- Hinge pin for a hand-tightened tube clamp in glass-filled nylon. The same pin serves two places.
- Place one: through the eye of an M5 swing bolt, 6 mm wide with a 5 mm bore, pulled with up to 1,000 N.
- Place two: through a jaw about 30 mm wide with a 5.15 mm bore, between two ears about 4 mm thick, loaded with up to about 1,200 N.
- The nylon is 39.7 mm wide overall at place one and 39.2 mm at place two, with 4.87 mm holes. Nothing may stand out at the sides by more than 0.5 mm.
- The pin stays in the nylon; eye and jaw turn on it.
- Handled often, sometimes with damp hands.
- Two per clamp, 40,000 a year.

The eye's 5 mm bore limits the diameter, and the 4.87 mm holes need something to grip. At 4.9 mm the pin turns freely in the eye and is 0.03 mm tight in the nylon. Its 40 mm length fills both places, and only the chamfered tips stand out, by 0.4 mm or less.

The jaw is the harder place. With 1,200 N spread over its width, each half bends the pin with about 600 N x 10 mm, which gives 6,000 / 11.6 = 520 MPa. That calls for steel, so I use 23MnB4 bolt wire. As drawn it yields below this stress and the pin would bend, so the pin is hardened and tempered to the strength of an 8.8 bolt, which yields at 640 MPa, and then zinc plated against damp hands; a test must show that the pin stays straight.

Wire is cut to length and both ends are chamfered 0.4 mm in one blow, so that they enter the holes without shaving them. A short knurl is rolled at the end that goes in last, before the pin is hardened. It bites only in the last wall, and the rest slides through without widening the holes. There is no head, so the pin needs no recess, and one part fits both places.

The model, in CadQuery:

```python
"""Clamp pin. The knurl at the end that enters the nylon last is not drawn"""

import cadquery as cq

clamp_w = 40
pin_d = 4.9

result = (
    cq.Workplane("XY")
    .circle(pin_d / 2)
    .extrude(clamp_w)
    .edges("%CIRCLE")
    .chamfer(0.4)
)
```
